We need the pegboard that lines the tray of a children's rover kit. Two identical boards lie one behind the other on a 0.6 mm card floor, in a space 185.2 mm wide and 204 mm long. Electronic modules press in from above on pegs 5.79 mm across and 3 mm long, spaced in multiples of 6.8 mm both ways. The grid must run on without a break where the boards meet, and be centred across the width.

From below, two gearmotors and a caster press in, each on four slit pegs of the same diameter. The gearmotor pegs end 5.6 mm above the tray's underside and should not stand out of the board. Allow 100 N for pushing in four at once. These pegs also hold the gearmotors against the side and tilting loads of the wheels; the rover weighs about 450 g. Children will pull everything out and start again. Indoor use; 100,000 boards a year.

The pegs fix the grid, so the board is mostly holes: 27 by 14 sockets, each 5.7 mm across at its narrowest, which leaves 1.1 mm between neighbours. A 5.79 mm peg is then 0.09 mm tight there. ABS gives a little and suits injection moulding, parted at half the thickness with a wide gate in the middle of one end. With straight sockets and edges, though, the board would shrink onto 378 straight cores and stick. So they have 0.5 degrees of draft from the parting plane: the sockets open from 5.7 mm at half the thickness to 5.74 mm at both faces, where a peg is still 0.05 mm tight, and the edges lean in by 0.02 mm.

The thickness is 5 mm. With the 0.6 mm floor that ends flush with the gearmotor pegs, so none stands out.

The outline is 185 x 101.7 mm. Two boards on a 102 mm spacing, or 15 pitches, leave a 0.3 mm seam and fit the 204 mm tray. One row of sockets falls on that seam, so each long edge carries half sockets, centred 0.15 mm outside it. A peg there is located but not gripped, so a module needs another peg in a whole socket. The board is the same when turned round, so a child cannot lay it in wrongly.

CAD program (CadQuery, mm):

```python
"""Mounting board, centred on x = y = 0. z = 0 is its own underside, 0.6 above the tray's."""

import cadquery as cq

PITCH = 6.8                      # socket grid
SOCKET_D = 5.7
DECK_COLUMNS, DECK_ROWS, DECK_T = 27, 14, 5      # half sockets on the long edges make a whole row at the seam
DECK_W, DECK_L = 185, 101.7      # at the parting plane, as is SOCKET_D
DECK_SLOPE = 0.0087              # 0.5 degrees of draft, both ways from the parting plane at half the thickness

r, half = SOCKET_D / 2, DECK_T / 2
socket = (                       # runs out past both faces
    cq.Workplane("XZ")
    .polyline([(0, half - DECK_T), (r + DECK_T * DECK_SLOPE, half - DECK_T), (r, half),
               (r + DECK_T * DECK_SLOPE, half + DECK_T), (0, half + DECK_T)])
    .close()
    .revolve(360, (0, 0, 0), (0, 1, 0))
    .val()
)
sockets = (
    cq.Workplane("XY")
    .rarray(PITCH, PITCH, DECK_COLUMNS, DECK_ROWS + 2)      # the first and last rows are the half sockets
    .eachpoint(lambda loc: socket.moved(loc))
)

sections = [
    cq.Sketch()
    .rect(DECK_W - 2 * lean, DECK_L - 2 * lean)
    .vertices()
    .fillet(0.4 - lean)
    .moved(cq.Location((0, 0, z)))
    for z, lean in ((0, half * DECK_SLOPE), (half, 0), (DECK_T, half * DECK_SLOPE))
]
board = cq.Workplane("XY").placeSketch(*sections).loft(ruled=True)

result = board.cut(sockets, clean=False)
```
